This panel closes the pump bay of a gas cabinet and must lift off by hand, without tools. There is one on each of two mirrored cabinets, so 40 a year of one design.

Measure from the floor and from the middle between the bay's two posts, in mm. The posts are 40 wide, 563 apart, and stand 22 behind the panel's face.

- Sill at 110, with two M5 pegs that stand 5 proud, at x = ±269.5 and 9 behind the face.
- Bar above, underside at 2110.
- Neighbouring panels begin at x = ±284.5.
- Two snap-in latches, cut-out 22 x 116, at x = ±235.5, height 1064. Their cams enter the posts.
- Two snap-in finger pulls, cut-out 16 x 70, at x = ±188, height 2025.

The bay is kept at least 50 Pa below the clean room, and its air enters low down through this panel. An earth strap joins the bottom edge, at opposite ends in the two cabinets.

Lifting off without tools sets the height. The panel runs from 110 to 2104 mm, which leaves 6 mm under the bar: enough to raise it clear of the 5 mm pegs and draw it out.

It is a pan of 1.5 mm DC01, 557 mm wide, laser-cut and folded, then powder coated. The face weighs 0.557 x 1.994 x 11.8 = 13 kg, which one person can carry. Flanges on all four sides stiffen it. They are 22 mm deep, so the side ones close on the posts. The corners are relieved where bends meet.

The bottom flange has 5.5 mm holes for the pegs, drilled after bending. It also has an earth stud's hole near each end, so one panel suits both cabinets.

Air enters through 34 slots of 7 x 148 mm, or 352 cm², too narrow for a finger. The extraction pulls the panel inward with 50 x 0.557 x 1.994 = 56 N, which the posts take.

CAD program (CadQuery, mm):

```python
"""Pump panel."""

import cadquery as cq

SHEET, BEND_R = 1.5, 2.5  # panels; the least inside radius of a bend
RELIEF = BEND_R + SHEET + 0.5  # cut away where two bends meet
SKIN = 22  # from a panel's face to the frame
SEAM = 6  # between two leaves
CLEAR = {3: 3.4, 4: 4.5, 5: 5.5, 6: 6.6, 8: 9, 10: 11, 12: 13.5}  # clearance holes
SEAMS = (22, 536, 1050, 1613, 2168, 2882, 3596)  # between the leaves of the long side
SILL_TOP = 110
HEAD_Z = 2110
DOOR_GAP = 3
PIVOT_IN = 9
LATCH_Z = 1064
LATCH_IN = 46
LATCH_CUT = (22, 116)
TOP_LATCH_Z, TOP_LATCH_APART, TOP_LATCH_CUT = 2025, 376, (16, 70)
VENT_Z, VENT_H, VENT_SLOT, VENT_PITCH, VENT_MARGIN, VENT_WIDEST = 285, 148, 7, 14, 40, 546
EARTH_STUD = 5
STRAP_AT = 100


def folded(plane, middle, width, length):
    """Bent sheet: a face on z = 0 with a flange folded back at either side."""
    h, outer = width / 2, BEND_R + SHEET
    return (
        cq.Workplane(plane, origin=(0, middle, 0))
        .moveTo(-h, -SKIN)
        .lineTo(-h, -outer)
        .tangentArcPoint((outer, outer))
        .lineTo(h - outer, 0)
        .tangentArcPoint((outer, -outer))
        .lineTo(h, -SKIN)
        .lineTo(h - SHEET, -SKIN)
        .lineTo(h - SHEET, -outer)
        .tangentArcPoint((-BEND_R, BEND_R))
        .lineTo(outer - h, -SHEET)
        .tangentArcPoint((-BEND_R, -BEND_R))
        .lineTo(SHEET - h, -SKIN)
        .close()
        .extrude(length / 2, both=True)
    )


def pan(w, z0, z1):
    """A panel, w wide about x = 0 and from z0 to z1 along y, its face on z = 0 and four flanges folded back."""
    middle, height = (z0 + z1) / 2, z1 - z0
    body = folded("XZ", middle, w, height - 2 * RELIEF).union(folded("YZ", middle, height, w - 2 * RELIEF))
    for z in (z0, z1 - SHEET):  # behind their bends these flanges lap the corners; the bottom one takes the pegs and the earth stud
        flange = cq.Workplane("XY", origin=(0, z, -SKIN)).box(w, SHEET, SKIN - RELIEF, centered=(True, False, False))
        body = body.union(flange)
    return body


def span(k):
    """Width of the k-th leaf of the long side."""
    return SEAMS[k + 1] - SEAMS[k] - SEAM


def face_cuts(w, h, z, pitch, count=2):
    """A row of rectangular openings through the face."""
    return cq.Workplane("XY", origin=(0, z, 0)).rarray(pitch, 1, count, 1).rect(w, h).extrude(-SHEET)


def sill_holes(d, apart):
    """Two holes through the bottom flange."""
    return cq.Workplane("XZ", origin=(0, SILL_TOP, -PIVOT_IN)).rarray(apart, 1, 2, 1).circle(d / 2).extrude(-SHEET)


def air_inlet(w):
    count = int(min(w - 2 * VENT_MARGIN, VENT_WIDEST) // VENT_PITCH)
    return face_cuts(VENT_SLOT, VENT_H, VENT_Z, VENT_PITCH, count)


def latch_x(w):
    return w / 2 + SEAM / 2 - LATCH_IN


def make_pump_panel():
    """It stands on two pegs in the sill, and two cams lock it to the posts."""
    w = span(2)
    return (
        pan(w, SILL_TOP, HEAD_Z - 2 * DOOR_GAP)
        .cut(air_inlet(w))
        .cut(face_cuts(*LATCH_CUT, LATCH_Z, 2 * latch_x(w)))
        .cut(sill_holes(CLEAR[5], w - 2 * PIVOT_IN))
        .cut(sill_holes(EARTH_STUD, w - 2 * STRAP_AT))  # a flush stud for the earth strap, at the end that suits
        .cut(face_cuts(*TOP_LATCH_CUT, TOP_LATCH_Z, TOP_LATCH_APART))
    )


result = make_pump_panel()
```
